A tape knife's guard must swing open by itself as the knife rises. You design what carries the guard and makes it open.

Datum: the guard's shaft with the knife down, at mid-width; x across, y against carton travel, z up. The shaft is 7.95 mm, between arms 64.6 mm apart, with a 3 mm ring at each arm. The guard's sheet bears at y=-12.3, with M4 screws at x=±16, z=-9. A torsion spring's 0.9 mm leg comes in at x=19, z=-5.5 and shuts the guard with 0.035 N m, rising to 0.08 N m when open.

Fixed 12 mm sleeves lie along x at y=12, z=26, covering x=±6.2 to ±29.8. The knife lifts the shaft 13 degrees about y=123, z=50, and the guard must then be 82 degrees open. Near the sleeves, keep between a tyre ending at x=±25.5 and rings starting at ±30.

Dusty, cycles with every carton, 400 a year.

Two eyes, two levers and a mounting face can all come from one sheet: a U bent from 2.5 mm DC01. It is 58 mm wide outside, which leaves 0.6 mm of play between the rings.

The web's face lies at y = -12.3 with two 4.5 mm holes for the guard's screws. A 2 mm hole takes the spring's leg.

Each ear has an 8.25 mm eye and a tail whose tip is 22.5 mm from the shaft. The tip's 2.5 mm radius just touches the fixed sleeve when the knife is down. As the shaft rises, the sleeve holds the tail down and the guard turns. The tail's working face is skewed by 22 degrees, so that the guard opens faster and reaches its 82 degrees; without the skew it would reach only 72. The tails lie from x = 26.5 to 29, 1 mm clear of both the tyre and the rings.

The eyes turn directly on the shaft with every carton, so the piece is case-hardened 0.2 mm deep before zinc plating.

The model, in OpenSCAD:

```openscad
// Guard hinge. The origin is the brief's datum, but X here runs along the brief's y, Y along its z and Z along its x.

$fn = 96;
eps = 0.01;

SIDES = [-1, 1];

M4_CLEAR = 4.5;
POST_BAR = [192, 147.5];
STOP_PIN = [POST_BAR[0], 78];  // the pin through the fixed sleeves; like GUARD_PIVOT, a (y, z) place in the whole machine
SLEEVE_D = 12;
GUARD_PIVOT = [180, 52];
GUARD_T = 1.2;
GUARD = [[-12.9, -2], [-12.9, -14], [-4.5, -32.5], [7, -32]];  // middle of the sheet, from the guard's pivot
GUARD_SCREW_X = 16;
GUARD_SCREW_V = -9;
HINGE_T = 2.5;
HINGE_X = 29;
HINGE_BACK = GUARD[0][0] + GUARD_T / 2;
HINGE_TOP = -2.5;
HINGE_LOW = -13.3;
EAR_R = 6.3;
EAR_HOLE = 8.25;
EAR_FOOT = -1;
// the tails lie under the stop pin's sleeves; the skew of their working face opens the guard faster and further
TAIL_L = 22.5;
TAIL_R = 2.5;
TAIL_FACE = 13;
TAIL_SKEW = 22;
COIL_R = 5.5;
COIL_WIRE = 0.9;
COIL_X = 19;
COIL_HOLE = 2;
COIL_HOLE_AT = [COIL_X, -COIL_R + (COIL_HOLE - COIL_WIRE) / 2];

// The point that lies length from point, angle degrees above +x.
function step(point, length, angle) = point + length * [cos(angle), sin(angle)];

function bearing(start, end) = atan2(end[1] - start[1], end[0] - start[0]);

// The area within the U, inset from its outside, with its two corners rounded.
module u_area(inset, radius, end) {
    hull() {
        for (side = SIDES)
            translate([HINGE_BACK + inset + radius, side * (HINGE_X - inset - radius)])
                circle(radius);
        translate([HINGE_BACK + inset + radius, -(HINGE_X - inset)])
            square([end - (HINGE_BACK + inset + radius), 2 * (HINGE_X - inset)]);
    }
}

// The section of the guard hinge's U, bent to an inside radius of one thickness.
module bent() {
    difference() {
        u_area(0, 2 * HINGE_T, EAR_FOOT);
        u_area(HINGE_T, HINGE_T, EAR_FOOT + eps);
    }
}

// An ear of the guard hinge from the end of its bend, with the tail that the stop pin's sleeve holds down.
module ear_blank() {
    root = HINGE_BACK + 2 * HINGE_T;
    span = norm(STOP_PIN - GUARD_PIVOT);
    touch = SLEEVE_D / 2 + TAIL_R;
    slope = bearing(GUARD_PIVOT, STOP_PIN)
        - acos((pow(span, 2) + pow(TAIL_L, 2) - pow(touch, 2)) / (2 * span * TAIL_L));
    tip = step([0, 0], TAIL_L, slope);

    polygon([[root, HINGE_LOW], [EAR_FOOT, HINGE_LOW], [0, -EAR_R / 2], [0, HINGE_TOP], [root, HINGE_TOP]]);
    circle(EAR_R);
    hull() {
        circle(EAR_R - 1);
        translate(tip) circle(TAIL_R);
        translate(step(tip, -TAIL_FACE, slope - TAIL_SKEW)) circle(TAIL_R);
    }
}

// A hole through the back of the U.
module back_hole(y, z, d) {
    translate([HINGE_BACK - 1, y, z])
        rotate([0, 90, 0])
            cylinder(d = d, h = HINGE_T + 2);
}

difference() {
    union() {
        translate([0, HINGE_TOP, 0])
            rotate([90, 0, 0])
                linear_extrude(HINGE_TOP - HINGE_LOW)
                    bent();
        for (z = [-HINGE_X, HINGE_X - HINGE_T])
            translate([0, 0, z])
                linear_extrude(HINGE_T)
                    ear_blank();
    }
    cylinder(d = EAR_HOLE, h = 2 * HINGE_X + 2, center = true);
    for (side = SIDES)
        back_hole(GUARD_SCREW_V, side * GUARD_SCREW_X, M4_CLEAR);
    back_hole(COIL_HOLE_AT[1], COIL_HOLE_AT[0], COIL_HOLE);
}
```
